- Job: keep a model helicopter's main shaft from dropping through its upper bearing.
- Datum: the bearing's top face, z = 0, on the shaft axis.
- Shaft: 5 mm, hardened and ground, running right through. It has no groove or flat here.
- Bearing: the inner ring turns with the shaft and is 6.8 mm across its face. The shield and outer ring around it stand still.
- Frame plates end 0.2 mm below the datum. Above that, a hand tool can reach in from the front.
- Room: 13 mm across and 9 mm high. A swashplate moves above.
- Load: 30 N downward, in an inverted 4 g pull-out, at up to 2,800 rpm.
- It must come off and go back on when the shaft is changed.
- 15,000 a year.

The collar must grip a plain hard shaft and touch only the inner ring. I turn it from 6061 aluminium and ream the bore to 5.02 mm in the same chucking, so bore and foot run true.

The foot is 6.6 mm across, just inside the 6.8 mm ring. It is 1.3 mm high, which lifts the wider body clear of the shield.

One M3 set screw holds it. The body is 11 mm across because that leaves 3 mm of wall, six turns of thread, and a 3 mm screw ends flush. The screw sits 3.75 mm up, where a hexagon key passes over the frame plates.

The grip is friction alone. 30 N is a modest load for an M3 screw, but the point bears on hardened steel, so I would test it with thread lock on.

The part in build123d (millimetres):

```python
"""Shaft collar."""

import math
from build123d import *

X, Y, Z = Vector(1, 0, 0), Vector(0, 1, 0), Vector(0, 0, 1)


def at(point, z_dir=Z, x_dir=None):
    return Plane(Vector(point), x_dir=x_dir, z_dir=z_dir).location


def outline(points):
    """A face through the corners (x, y) or (x, y, radius)."""
    edges, ends = [], []
    for before, corner, after in zip([points[-1], *points], points, [*points[1:], points[0]]):
        here, radius = Vector(corner[:2]), corner[2] if corner[2:] else 0
        back, on = ((Vector(p[:2]) - here).normalized() for p in (before, after))
        half = math.radians(back.get_angle(on)) / 2
        run = radius / math.tan(half)
        ends.append((here + back * run, here + on * run))
        if radius:
            edges.append(Edge.make_three_point_arc(ends[-1][0], here + (back + on).normalized() * radius * (1 / math.sin(half) - 1), ends[-1][1]))
    edges += [Edge.make_line(a[1], b[0]) for a, b in zip(ends, [*ends[1:], ends[0]]) if (a[1] - b[0]).length > 1e-6]
    face = Face(Wire(edges))
    return face if face.normal_at().Z > 0 else -face


def boss(start, toward, d, height, draft=0, mode=Mode.ADD):
    with Locations(at(start, toward)):
        if draft:
            Cone(d / 2, d / 2 - height * math.tan(math.radians(draft)), height, align=(Align.CENTER, Align.CENTER, Align.MIN), mode=mode)
        else:
            Cylinder(d / 2, height, align=(Align.CENTER, Align.CENTER, Align.MIN), mode=mode)


def bore(start, toward, d, depth, draft=0):
    boss(start, toward, d, depth, draft, Mode.SUBTRACT)


def spin(profile, axis=Axis.Z, mode=Mode.ADD):
    """Revolves corners (radius, height) about the axis."""
    revolve(at(axis.position, axis.direction, Y if abs(axis.direction.X) > 0.9 else X) * (Plane.XZ * outline(profile)), axis, mode=mode)


COLLAR_PROFILE, COLLAR_SCREW = [(2.51, 0), (3.3, 0), (3.3, 1.3), (5.2, 1.3), (5.5, 1.6), (5.5, 5.9), (5.2, 6.2), (2.51, 6.2)], 3.75

with BuildPart() as collar:
    spin(COLLAR_PROFILE)
    bore((0, 0, COLLAR_SCREW), X, 3, 6)

result = collar.part
```
